Three motor leads, each 1.3 mm thick with soft insulation, lie side by side on a drone's frame plate and must stay there, because a propeller sweeps 10 mm above the plate. The part that holds them down hangs on one M2 frame screw, which we take as the origin. The same part serves two arms: the middle lead crosses the x axis at x = 11.3 mm on one and at x = 9.5 mm on the other. The screw passes through a metal bush 3.8 mm across and 2.3 mm long under a flange 4.8 mm across and 0.5 mm thick; the screw head adds 1.1 mm. Near x = 15 the plate is open from y = -0.4 to -5 mm. The part must not swing toward +y. We need 1,000 a year.

A bridge from the screw across the leads does the job: it reaches 16.2 mm from the screw's axis and is 5.6 mm wide and 4 mm high, well under the propeller. Its tunnel is centred at x = 10.2 mm, between the two crossings, and runs from x = 6.7 to 13.7 mm; the row of leads, 3.9 mm wide, lies between 7.5 and 13.3 mm on the x axis, whichever the arm. The tunnel is 7 mm wide but only 1.2 mm high, so it pinches the 1.3 mm leads by 0.1 mm and keeps them from creeping along.

One screw alone would let it turn. A 2.2 mm peg therefore reaches 2.4 mm down into the plate's opening and meets the opening's edge if the clip swings toward +y.

The eye is 2.3 mm thick, to match the bush, and sits in a recess that hides flange and screw head below the top. PETG doesn't conduct. The clip prints on its back, tunnel and peg up, so neither needs support.

The model, in CadQuery:

```python
"""Right clip."""

import cadquery as cq

BUSH_D, BUSH_H, BUSH_FLANGE_D, BUSH_FLANGE_H, BUSH_PLAY = 3.8, 2.8, 4.8, 0.5, 0.2  # takes a frame screw's preload past a printed eye
EYE_D, EYE_T = 6.8, BUSH_H - BUSH_FLANGE_H
PHASE_LEAD_D = 1.3
CLIP_L = 16.2
CLIP_W = 5.6
CLIP_H = 4
CLIP_EDGE = 0.3
CLIP_TUNNEL_AT, CLIP_TUNNEL_W, CLIP_TUNNEL_H = 10.2, 7, PHASE_LEAD_D - 0.1
CLIP_PEG_AT, CLIP_PEG_D, CLIP_PEG_H = (15, -1.7), 2.2, 2.4
hand = 1

eye = cq.Workplane("XY").circle(EYE_D / 2).extrude(CLIP_H)
tunnel = (
    cq.Workplane("XY", origin=(CLIP_TUNNEL_AT, 0, 0))
    .box(CLIP_TUNNEL_W, 2 * CLIP_W, 2 * CLIP_TUNNEL_H)
    .edges("|Y")
    .fillet(1)
)
peg = (
    cq.Workplane("XY", origin=(CLIP_PEG_AT[0], CLIP_PEG_AT[1] + 0.1, 0))
    .circle(CLIP_PEG_D / 2)
    .extrude(-CLIP_PEG_H)
    .faces("<Z")
    .edges()
    .chamfer(CLIP_EDGE)
)
clip = (
    cq.Workplane("XY")
    .center(CLIP_L / 2, 0)
    .rect(CLIP_L, CLIP_W)
    .extrude(CLIP_H)
    .edges("|Z")
    .fillet(1)
    .union(eye)
    .faces(">Z")
    .edges()
    .chamfer(CLIP_EDGE)
    .cut(tunnel)
    .union(peg)
)
clip = (
    clip.copyWorkplane(cq.Workplane("XY", origin=(0, 0, CLIP_H)))
    .pushPoints([(0, 0)])
    .cboreHole(BUSH_D + BUSH_PLAY, BUSH_FLANGE_D + BUSH_PLAY, CLIP_H - EYE_T)
)
if hand < 0:
    clip = clip.mirror("XZ")

result = clip
```
